- Side wall of a handheld roughness tester, between a base plate and a moulded cover. It is also what the hand grips.
- Datum: case centre, y forward, z up from the base plate's face.
- Cover: 158 x 63.5 mm, ends arched to 120 mm radius in front and 60 behind. Its rim lies at z = 32.5, with a lip 1.8 inside its edge, down to 31.3. Behind, the lip is cut away over 13.4 mm, and a tongue 9.2 mm wide closes the top of the USB opening, down to z = 29.75. Its four posts end at z = 22.5, over M2.5 screws from below at (±26, 66) and (±26, -63).
- Base ribs, 2.5 mm high, have side faces at x = ±28.75, y = ±52, and a rear face at y = -75.9.
- The pickup leaves in front through a channel 13 mm wide, roof at z = 2.2.
- A USB-C plug, grip 12.35 x 6.5 mm, enters behind at x = 0, z = 27.75.
- The drive inside reaches x = ±26.5 from y = -24 to 40, z = 4.5 upward; the front switch reaches x = 27.1 at y = 10 to 17.
- Workshop air, oily hands. 2,000 a year.

A hollow hoop would be mostly chips if milled from solid, and 2,000 a year can carry a die, so I die-cast it in A380. The wall is 2 mm at the foot and 1.6 at the rim. Inside and outside both widen upward, which gives the draft.

Each side has a grip hollow 2.5 mm deep. That leaves 0.4 mm beside the drive at its lower edge; 3 mm would foul it.

Four columns, grown into the side walls, end at z = 22.5 under the cover's posts. Screw force runs straight through them, and the rim stays 0.2 mm clear of the cover. They taper from 6.6 to 5.6 mm, leaving 1.3 mm round the 2.9 mm holes at the top.

The front notch is 13 mm wide and 3 high, 0.8 above the channel's roof. The USB opening, 9.6 mm wide, is milled at the floor of a 13.4 mm well, which clears the plug's grip by 0.5 mm a side.

The part in FreeCAD (millimetres):

```python
"""Body. Here z counts from 8 mm below the base plate's face, so the foot is at z = 8; x and y are the brief's."""

from math import copysign, radians, sqrt, tan

import FreeCAD as App
import Part
from FreeCAD import Vector

LENGTH = 158
WIDTH = 63.5
FRONT_R, REAR_R, CASE_CORNER_R = 120, 60, 1.2
GRIP_Y, GRIP_R, GRIP_DEPTH = 23.5, 60, 2.5
BODY_Z, COVER_Z, BODY_WALL, BODY_DRAFT, BODY_FOOT = 8, 40.5, 1.6, 0.5, 2.5
SEAM = 0.2
BODY_TOP = COVER_Z - SEAM
CASE_SCREWS = [(x, y) for y in (66, -63) for x in (-26, 26)]
POST_Z = 30.5
COLUMN_D = 6.6
PORT_Y, PORT_Z = 0.8 - LENGTH / 2, 35.75
PORT, PORT_WELL = (9.6, 4, 1.1), (13.4, 7.4, 2.2)  # round a USB Type-C receptacle and its plug's 12.35 x 6.5 grip
CHANNEL_W = 13
NOTCH_Z = 11
CLEAR_M25 = 2.9


def corner(half, arch_y, arch_r, end, z):
    """The rounded corner at +x, as its points on the side, halfway and on the arch."""
    x = half - CASE_CORNER_R
    rise = end * sqrt((arch_r - CASE_CORNER_R) ** 2 - x ** 2)
    centre = Vector(x, arch_y + rise, z)
    to_side = Vector(1, 0, 0)
    to_arch = Vector(x, rise, 0).normalize()
    halfway = (to_side + to_arch).normalize()
    return [centre + way * CASE_CORNER_R for way in (to_side, halfway, to_arch)]


def plan(inset, z):
    """The case from above: arched ends and a grip hollow in each side."""
    half = WIDTH / 2 - inset
    front = corner(half, LENGTH / 2 - FRONT_R, FRONT_R - inset, 1, z)
    rear = corner(half, REAR_R - LENGTH / 2, REAR_R - inset, -1, z)
    grip = sqrt((GRIP_R + inset) ** 2 - (GRIP_R + inset - GRIP_DEPTH) ** 2)
    grip_front = Vector(half, GRIP_Y + grip, z)
    grip_middle = Vector(half - GRIP_DEPTH, GRIP_Y, z)
    grip_rear = Vector(half, GRIP_Y - grip, z)

    # two points make a line, three an arc
    right = [
        (front[2], front[1], front[0]),
        (front[0], grip_front),
        (grip_front, grip_middle, grip_rear),
        (grip_rear, rear[0]),
        (rear[0], rear[1], rear[2]),
    ]
    left = [tuple(Vector(-p.x, p.y, p.z) for p in reversed(points)) for points in reversed(right)]
    rear_arch = (rear[2], Vector(0, inset - LENGTH / 2, z), left[0][0])
    front_arch = (left[-1][-1], Vector(0, LENGTH / 2 - inset, z), front[2])

    edges = []
    for points in right + [rear_arch] + left + [front_arch]:
        curve = Part.Arc(*points) if len(points) == 3 else Part.LineSegment(*points)
        edges.append(curve.toShape())
    return Part.Wire(edges)


def drafted(*levels):
    """A solid through the case's outline at each (height, inset)."""
    return Part.makeLoft([plan(inset, z) for z, inset in levels], True, True)


def column(x, y):
    """A tapered column, round towards the middle of the case and running into its side wall."""
    height = POST_Z - BODY_Z
    foot_r = COLUMN_D / 2
    top_r = foot_r - height * tan(radians(1.3))
    nose = Part.makeCone(foot_r, top_r, height, Vector(x, y, BODY_Z), Vector(0, 0, 1), 180)
    nose = nose.rotated(Vector(x, y, BODY_Z), Vector(0, 0, 1), copysign(90, x))
    section = Part.Face(Part.makePolygon([
        Vector(x, y - foot_r, BODY_Z),
        Vector(x, y + foot_r, BODY_Z),
        Vector(x, y + top_r, POST_Z),
        Vector(x, y - top_r, POST_Z),
        Vector(x, y - foot_r, BODY_Z),
    ]))
    web = section.extrude(Vector(copysign(COLUMN_D, x), 0, 0))
    return nose.fuse(web).removeSplitter()


def body_room():
    room = drafted((BODY_Z, BODY_FOOT), (BODY_TOP, BODY_WALL))
    for x, y in CASE_SCREWS:  # columns that the cover's posts are screwed down on
        room = room.cut(column(x, y))
    return room


def body_casting():
    body = drafted((BODY_Z, BODY_DRAFT), (BODY_TOP, 0))
    body = body.cut(body_room())
    channel = Part.makeBox(CHANNEL_W, LENGTH, NOTCH_Z, Vector(-CHANNEL_W / 2, 0, 0))  # over the pickup
    return body.cut(channel)


def port_notch(width, height, radius, y):
    """A notch in the body's rim, which the cover closes."""
    notch = Part.makeBox(width, BODY_WALL, 3 * height, Vector(-width / 2, y, PORT_Z - height / 2))
    corners = [e for e in notch.Edges if e.BoundBox.YLength > BODY_WALL / 2]
    return notch.makeFillet(radius, corners)


body = body_casting()
body = body.cut(port_notch(*PORT_WELL, PORT_Y - BODY_WALL))
body = body.cut(port_notch(*PORT, PORT_Y))
for x, y in CASE_SCREWS:
    body = body.cut(Part.makeCylinder(CLEAR_M25 / 2, POST_Z - BODY_Z, Vector(x, y, BODY_Z)))

result = body
Part.show(result)
```
